- Holds the outer ring of a taper roller bearing, 40 mm across and 13.25 mm wide, at one end of a gear shaft, and sets how closely two gears mesh.
- It must move the shaft's centre by at least ±0.13 mm, in steps of 0.03 mm or less, and stay where it is set.
- Both ends of a shaft carry one, and must be set alike so that the shaft stays parallel.
- It sits flush in a seat in the gear case's wall. The seat can be cut to suit, up to 65 mm across; the bearing's width is the depth.
- Radial load: up to 7 kN, reversing.
- It works in oil, and must come out again without damage.
- Four in each robot, 6,000 a year.

Turning an off-centre ring is the simplest way to get a few hundredths of a millimetre. The bore lies 0.15 mm off centre. Fifteen holes in the flange, 10° apart, let one 3 mm pin hold it up to 70° either side of the middle. That moves the shaft 0.15 × sin 70° = ±0.141 mm, in steps of 0.026 at most. The flanges at the two ends face each other, so mirrored holes keep the shaft parallel: as many from the middle one, but counted clockwise on one flange and anticlockwise on the other. Counted the same way round on both, they would set its ends up to 2 × 0.141 = 0.28 mm out of line.

The pin has little to do: 7,000 N × 0.15 / 27 = 39 N at its radius of 27 mm. So the flange can be 3 mm thick and the ring plain C45.

The outside is 46 mm, which leaves about 3 mm of wall round the bearing. The flange is 62 mm across. I turn and drill the piece, then grind the bore off centre, 0.02 mm tight on the bearing. Two M3 threads in the flange take screws that jack it out.

The part in build123d (millimetres):

```python
"""First eccentric."""

import math
from collections import namedtuple
from build123d import *

Seat = namedtuple("Seat", "at d depth inner above fit", defaults=(0, 0, 10, False))  # round face or bore; inner is open before
Flat = namedtuple("Flat", "at w h r above", defaults=(25, 10))  # milled rectangle
Journal = namedtuple("Journal", "at d length shoulder root")  # a stub, milled round, with a radius at its shoulder
Drilled = namedtuple("Drilled", "at points d depth kind pitch above point", defaults=("drill", 0, 0, 140))  # drill, flat, ream or tap
Eccentric = namedtuple("Eccentric", "od throw step holes")  # its bore lies throw off centre; its index holes are step degrees apart
Taper = namedtuple("Taper", "bore od width cone cup corner roller count lean")  # cone and cup are the rings' own widths


def polar(r, angle, centre=(0, 0)):
    return centre[0] + r * math.cos(math.radians(angle)), centre[1] + r * math.sin(math.radians(angle))


def oblong(x0, x1, y0, y1, r):
    """The four corner circles of a rounded rectangle."""
    return (x0 + r, y0 + r, r), (x1 - r, y0 + r, r), (x1 - r, y1 - r, r), (x0 + r, y1 - r, r)


HERE = Location()
SIDES = (-1, 1)
K6 = 0.02
LEAD_IN = 0.8
PITCH = {3: 0.5, 4: 0.7, 5: 0.8, 6: 1, 8: 1.25, 10: 1.5, 12: 1.75, 16: 2, 20: 2.5, 24: 3}
CLEARANCE = {3: 3.4, 4: 4.5, 5: 5.5, 6: 6.6, 8: 9, 10: 11, 12: 13.5, 16: 17.5, 20: 22, 24: 26}
FIRST_BEARING = Taper(17, 40, 13.25, 12, 11, 1, 5.4, 14, 11.054)  # 30203
SECOND_BEARING = Taper(25, 52, 16.25, 15, 13, 1, 6.3, 16, 11.921)  # 30205
FORK_BEARING = Taper(90, 125, 23, 23, 18, 1.5, 8.4, 30, 12)  # 32918
BEND_BEARING = Taper(105, 145, 25, 25, 20, 1.5, 9.6, 30, 12)  # 32921
REAR_BEARING = Taper(130, 180, 32, 32, 25, 1.5, 12, 30, 12)  # 32926
FRONT_BEARING = Taper(150, 210, 38, 38, 30, 2, 14.5, 30, 12)  # 32930
BEARINGS = {30203: FIRST_BEARING, 30205: SECOND_BEARING, 32918: FORK_BEARING, 32921: BEND_BEARING, 32926: REAR_BEARING, 32930: FRONT_BEARING}
SHAFT_BEARINGS = {"Second": 30205, "First": 30203}
ECCENTRICS = {30205: Eccentric(60, 0.1, 7.5, 19), 30203: Eccentric(46, 0.15, 10, 15)}
ECCENTRIC_FLANGE = 3
ECCENTRIC_RIM = 8
INDEX_PIN = (3, 8)
JACK_M = 3
CUT = Mode.SUBTRACT


def polygon(points):
    return Face(Wire.make_polygon([(x, y, 0) for x, y in points]))


def belt(circles, inset=0):
    """The outline of a belt laid anticlockwise round circles (x, y, r); a negative r is a hollow corner."""
    circles = [(Vector(x, y), r - inset) for x, y, r in circles]
    spans = []
    for (a, ra), (b, rb) in zip(circles, circles[1:] + circles[:1]):
        turn = math.degrees(math.atan2((b - a).Y, (b - a).X) - math.acos((ra - rb) / (b - a).length))
        spans.append((a + Vector(polar(ra, turn)), b + Vector(polar(rb, turn)), turn))
    edges = []
    for (centre, r), (_, start, before), (end, onward, after) in zip(circles, spans[-1:] + spans, spans):
        swept = (after - before) % 360 - 360 * (r < 0)
        edges += [Edge.make_three_point_arc(start, centre + Vector(polar(r, before + swept / 2)), end), Edge.make_line(end, onward)]
    return Face(Wire(edges))


def chamfered(profile, size=LEAD_IN):
    """An anticlockwise (r, z) profile with its square outer corners broken."""
    points = []
    for before, corner, after in zip(profile[-1:] + profile, profile, profile[1:] + profile[:1]):
        a, b = Vector(before) - Vector(corner), Vector(after) - Vector(corner)
        if corner[0] and abs(a.dot(b)) < 1e-6 and b.cross(a).Z > 0 and min(a.length, b.length) > 2 * size:
            points += [tuple(Vector(corner) + side.normalized() * size)[:2] for side in (a, b)]
        else:
            points.append(corner)
    return points


def stepped(start, outside, inside=((0, None),), edge=LEAD_IN):
    """A shaft's or ring's profile from z = start, by steps (diameter, z at which it ends); the last bore runs through."""
    def side(steps):
        ends = [start] + [outside[-1][1] if z is None else z for _, z in steps]
        return [(d / 2, z) for (d, _), z0, z1 in zip(steps, ends, ends[1:]) for z in (z0, z1)]
    profile = side(outside) + side(inside)[::-1]
    return chamfered(profile, edge) if edge else profile


def spun(profile, at=HERE):
    return at * Solid.revolve(Plane.XZ * polygon(profile), 360, Axis.Z)


def turn(profile, at=HERE, mode=Mode.ADD):
    """Revolves an (r, z) profile about the place's z."""
    revolve(at * (Plane.XZ * polygon(profile)), Axis(at), mode=mode)


def disc(d, z0, z1, at=HERE, mode=Mode.ADD):
    turn([(0, z0), (d / 2, z0), (d / 2, z1), (0, z1)], at, mode)


def hole_profile(hole):
    """Half the section of a hole, with its drill's point."""
    r, core = hole.d / 2, (hole.d - hole.pitch) / 2
    wall = [(0, hole.above + 0.5), (r, hole.above + 0.5), (r, -hole.depth)]
    if hole.kind == "tap":
        wall += [(core, -hole.depth), (core, -hole.depth - 2 * hole.pitch)]
    return wall + [(0, wall[-1][1] - (0 if hole.kind == "flat" else core / math.tan(math.radians(hole.point / 2))))]


def machine(cuts):
    """Cuts faces, seats, journals and holes."""
    faces, holes = [], []
    for cut in cuts:
        if isinstance(cut, Flat):
            outline = belt(oblong(-cut.w / 2, cut.w / 2, -cut.h / 2, cut.h / 2, cut.r))
            faces.append(cut.at * Solid.extrude(outline, (0, 0, cut.above)))
        elif isinstance(cut, Seat):
            r = cut.d / 2
            mouth = [(r, -LEAD_IN), (r + 1.5 * LEAD_IN, LEAD_IN / 2)] if cut.fit else [(r, cut.above)]
            faces.append(spun([(0, -cut.depth), (r, -cut.depth), *mouth, (0, mouth[-1][1])], cut.at))
        elif isinstance(cut, Journal):
            r, top = cut.d / 2, cut.length + LEAD_IN
            waste = spun([(r, 0), (cut.shoulder / 2, 0), (cut.shoulder / 2, top), (r - 2 * LEAD_IN, top), (r, top - 2 * LEAD_IN)])
            faces.append(cut.at * waste.fillet(cut.root, waste.edges().filter_by(GeomType.CIRCLE).group_by(Axis.Z)[0].sort_by(SortBy.RADIUS)[:1]))
        else:
            holes += [spun(hole_profile(cut), cut.at * Pos(*point)) for point in cut.points]
    for tools in filter(None, (faces, holes)):
        add(tools, mode=CUT)


def threads(at, points, m, depth, pitch=None):
    return Drilled(at, points, m, depth, "tap", pitch or PITCH[m])


def index_point(number, angle=0):
    return polar((ECCENTRICS[number].od + ECCENTRIC_RIM) / 2, angle)


def eccentric_profile(number):
    """As turned, before its bore is ground off centre."""
    od, bearing = ECCENTRICS[number].od, BEARINGS[number]
    return stepped(-bearing.width, ((od, -ECCENTRIC_FLANGE), (od + 2 * ECCENTRIC_RIM, 0)), ((bearing.od - 0.6, None),))


def eccentric_cuts(number):
    """An arc of index holes on its thin side, and two threads by which it is jacked out of its seat."""
    _, _, step, holes = ECCENTRICS[number]
    index = [index_point(number, step * (k - holes // 2)) for k in range(holes)]
    return [Drilled(HERE, index, CLEARANCE[INDEX_PIN[0]], ECCENTRIC_FLANGE + 0.4),
            threads(HERE, [index_point(number, s * 90) for s in SIDES], JACK_M, ECCENTRIC_FLANGE + 2 * PITCH[JACK_M])]


number = SHAFT_BEARINGS["First"]

with BuildPart() as piece:
    turn(eccentric_profile(number))
    disc(BEARINGS[number].od - K6, -BEARINGS[number].width, 0, Pos(ECCENTRICS[number].throw, 0), CUT)
    machine(eccentric_cuts(number))

result = piece.part
```
